This is the door of a drone's cargo bay. It closes a curved hull and folds down at its lower edge.

Coordinates: x from the bay's middle, y outward from the centre plane, z above the pad.

- Opening: about 390 mm wide, z = 116 to 411; the middle 210 mm rises to 438. Take the hull's surface from its file.
- Foam seals, 8 mm high and 7 wide, run up both sides at x = ±201, from z = 160 to 390, and across the raised middle only at z = 452. They want squeezing to 6, from a hull step 3 mm deep.
- Hinge leaf: under the belly, with 2.9 mm tapping screws at x = ±48, y = 166.
- Locks: x = ±178, z = 384. Each passes an upright slot, 21 x 11.4 mm, in a plate 24 x 30 mm with four 2.2 mm pegs at ±8.5, ±11.5, which needs a flat seat at y = 145. A post behind ends at y = 141.5, and a 2 mm backing plate goes between.

The seals push back with about 33 N in all. It sees sun and rain, and must be light. 20 a year.

A large, light, curved skin at twenty a year suits thermoforming. I use ASA, which stands sunlight, with a 1.5 mm wall, and rout the outline.

The inner face follows the hull at a 3 mm gap. With the 3 mm step that leaves 6 mm for the seals. Over the middle the skin swells out by a further 20 mm; this curvature stiffens the thin sheet.

The lower edge runs on as a tongue under the belly, to reach the hinge leaf. Drawn straight outward, the tongue would stretch thin, so the draw is tilted 25 degrees downward.

At each lock a dimple with sloping sides gives the plate its flat seat at y = 145. Skin and backing plate fill the 3.5 mm to the post, so a push from outside meets something solid.

Drilled holes finish it: 21.5 mm for each lock, with four of 2.5 mm for its pegs, and two of 3.2 mm in the tongue.

The model, in build123d:

```python
"""Hatch.

The hull, here the tub, is drawn with Z up and -Y outward; its near half is the one with this hatch. An eyelet is a lock's plate.
The finished part lies in the frame of its draw, from the same origin: X as in the brief, Z outward and 25 degrees down, Y upward and square to both.
"""

import math
from functools import cache
from build123d import *

TAPPING_CLEAR = 3.2
WALL = 1.5  # of the formed shells
LOCK_X = 178
LOCK_Z = 384
LOCK_SLOT = (21, 11.4)
TUB_ROWS = [(512, -326, 419, 195, 141, 182), (465, -324, 412, 195, 140, 181), (410, -318, 400, 195, 138, 178), (345, -306, 378, 195, 138, 179),
            (290, -295, 355, 195, 143, 190), (240, -281, 329, 195, 155, 207), (190, -261, 297, 194, 161, 216), (148, -238, 260, 190, 157, 217),
            (118, -213, 228, 180, 143, 203), (100, -190, 203, 160, 108, 152), (82, -163, 177, 132, 54, 76), (63, -128, 145, 100, -6, -6)]  # z, nose, tail, shoulder x and y, crown y
HATCH_GAP, HATCH_BULGE, HATCH_TILT = 3, 20, 25
HATCH_OUTLINE = [(112, 493, 10), (116, 453, 8), (204, 440, 26), (209, 290, 300), (205, 158, 40), (104, 173, 7), (102, 152, 7)]  # seen along the hatch's draw
EYELET_Y = -145
EYELET_PEG = (8.5, 11.5)
EYELET_PEG_HOLE = 2.5
HINGE_SCREW_X = 48
HINGE_SCREW_YS = (-122, -166)
UP = (0, 0, 1)
NEAR = (0, -1, 0)
FAR = (0, 1, 0)
AFT = (1, 0, 0)
SIDES = (1, -1)


def rounded(corners):
    """A face through corners (x, y, radius)."""
    points, runs = [Vector(c[0], c[1]) for c in corners], []
    for k, (corner, point) in enumerate(zip(corners, points)):
        back, on = (points[k - 1] - point).normalized(), (points[(k + 1) % len(points)] - point).normalized()
        half, radius = math.radians(back.get_angle(on)) / 2, corner[2]
        run = radius / math.tan(half)
        runs.append((point + back * run, point + (back + on).normalized() * (radius / math.sin(half) - radius), point + on * run) if radius else (point,))
    lines = [Edge.make_line(a[-1], b[0]) for a, b in zip(runs, runs[1:] + runs[:1])]
    face = Face(Wire(lines + [Edge.make_three_point_arc(*run) for run in runs if len(run) == 3]))
    return face if face.normal_at().Z > 0 else -face


def left_and_right(half):
    return half + [(-x, y, r) for x, y, r in half[::-1] if x]


def rod(start, way, d, length):
    return Solid.make_cylinder(d / 2, length, Plane(start, z_dir=way))


def curve(points):
    return Edge.make_spline([Vector(p) for p in points], parameters=list(range(len(points))))


def skin(rows):
    """A smooth face, lofted through rows of points."""
    return Shell.make_loft([Wire([curve(row)]) for row in rows]).face()


def parallel(face, lift, us=(0, 1), vs=(0, 1), steps=(44, 36)):
    """The face moved along its normals; lift is a distance, or gives one for each point."""
    def moved(u, v):
        point = face.position_at(u, v)
        return point + face.normal_at(u, v) * (lift(point) if callable(lift) else lift)
    share = lambda span, k, count: span[0] + (span[1] - span[0]) * k / count
    return skin([[moved(share(us, i, steps[0]), share(vs, k, steps[1])) for i in range(steps[0] + 1)] for k in range(steps[1] + 1)])


def meets(face, start, way):
    """Where a line from outside first meets the face, and the outward normal there."""
    point, normal = min(face.find_intersection_points(Axis(start, way)), key=lambda hit: hit[0].dot(Vector(way)))
    return point, normal * -math.copysign(1, normal.dot(Vector(way)))


def ease(value, start, end):
    t = min(max((value - start) / (end - start), 0), 1)
    return t * t * (3 - 2 * t)


def drills(holes):
    return [rod(point - way * 3, way, d, WALL + 6) for point, way, d in holes]


def tub_row(z, nose, tail, xs, ys, crown):
    """One level of the near half, from the keel at the nose to the keel at the tail."""
    front = [(nose + (-xs - nose) * along, deep) for along, deep in ((0, 0), (0.2, 0.25), (0.58, 0.64))]
    rear = [(xs + (tail - xs) * along, deep) for along, deep in ((0.42, 0.62), (0.86, 0.25), (1, 0))]
    middle = [(xs * f, -(crown - (crown - ys) * abs(f) ** 2.3), z) for f in (-1, -0.68, -0.34, 0, 0.34, 0.68, 1)]
    ends = [[(x, 6 - (ys + 6) * deep, z) for x, deep in end] for end in (front, rear)]
    return ends[0] + middle + ends[1]


def outward(face):
    return -math.copysign(1, face.normal_at().Y)


@cache
def tub_face(lift=0):
    """The near half's outer face, or one that runs parallel to it, lift further out."""
    if lift:
        return parallel(tub_face(), lift * outward(tub_face()))
    columns = [curve(column) for column in zip(*[tub_row(*row) for row in TUB_ROWS])]
    return skin([[column.position_at(k / 30) for column in columns] for k in range(31)])


HATCH_PLANE = Plane((0, 0, 0), AFT, Vector(NEAR).rotate(Axis.X, HATCH_TILT))


@cache
def hatch_face(lift=0):
    """The shut hatch's inner face: the tub's outer face, moved out by HATCH_GAP, and by up to HATCH_BULGE more over the middle."""
    if lift:
        return parallel(hatch_face(), lift * outward(hatch_face()), steps=(30, 36))
    swell = lambda p: HATCH_GAP + HATCH_BULGE * ease(abs(p.X), 200, 70) * ease(p.Z, 400, 220) * ease(p.Z, 112, 175)
    return parallel(tub_face(), lambda p: outward(tub_face()) * swell(p), us=(0.13, 0.87), vs=(0.01, 0.93), steps=(30, 36))


def eyelet_recess(s, grow):
    """The dimple that gives an eyelet a flat seat."""
    def outline(y, inner, outer, low, high):
        more = grow * 0.5
        corners = [(LOCK_X - inner - more, LOCK_Z - low - more), (LOCK_X + outer + more, LOCK_Z - low - more), (LOCK_X + outer + more, LOCK_Z + high + more), (LOCK_X - inner - more, LOCK_Z + high + more)]
        return (Plane.XZ.offset(-y - grow) * rounded([(s * x, z, inner / 3 + more) for x, z in corners])).outer_wire()
    return Solid.make_loft([outline(EYELET_Y, 15, 30, 17, 17), outline(EYELET_Y - 30, 56, 50, 54, 46)], ruled=True)


@cache
def panel_body(lift, recessed):
    """All that lies behind the hatch's inner (0) or outer (WALL) face, in the frame of its draw."""
    body = Solid.extrude(hatch_face(lift), HATCH_PLANE.z_dir * (100 * lift - 500))
    return HATCH_PLANE.to_local_coords(body.cut(*[eyelet_recess(s, WALL - lift) for s in SIDES]) if recessed else body)


def hatch_outline():
    return rounded(left_and_right(HATCH_OUTLINE))


def dished_panel(recessed):
    with BuildPart() as panel:
        extrude(hatch_outline().translate((0, 0, -90)), amount=400, dir=UP)
        add(panel_body(WALL, recessed), mode=Mode.INTERSECT)
        add(panel_body(0, recessed), mode=Mode.SUBTRACT)
    return panel.part


@cache
def on_tongue(x):
    return meets(hatch_face(), (x, HINGE_SCREW_YS[1], 0), UP)


def in_draw(vector):
    return HATCH_PLANE.to_local_coords(Vector(vector))


EYELET_PEGS = [(a * EYELET_PEG[0], b * EYELET_PEG[1]) for a in SIDES for b in SIDES]


def hatch_holes():
    """The tongue's screw holes, and behind each eyelet a round hole and four for its pegs."""
    tongue = [(point + normal * WALL, -normal, TAPPING_CLEAR) for point, normal in (on_tongue(s * HINGE_SCREW_X) for s in SIDES)]
    eyelet = [(0, 0, LOCK_SLOT[0] + 0.5)] + [(x, z, EYELET_PEG_HOLE) for x, z in EYELET_PEGS]
    return [(in_draw(point), in_draw(way), d) for point, way, d in tongue + [((s * LOCK_X + x, EYELET_Y, LOCK_Z + z), FAR, d) for s in SIDES for x, z, d in eyelet]]


with BuildPart() as hatch:
    add(dished_panel(True))
    add(drills(hatch_holes()), mode=Mode.SUBTRACT)

result = hatch.part
```
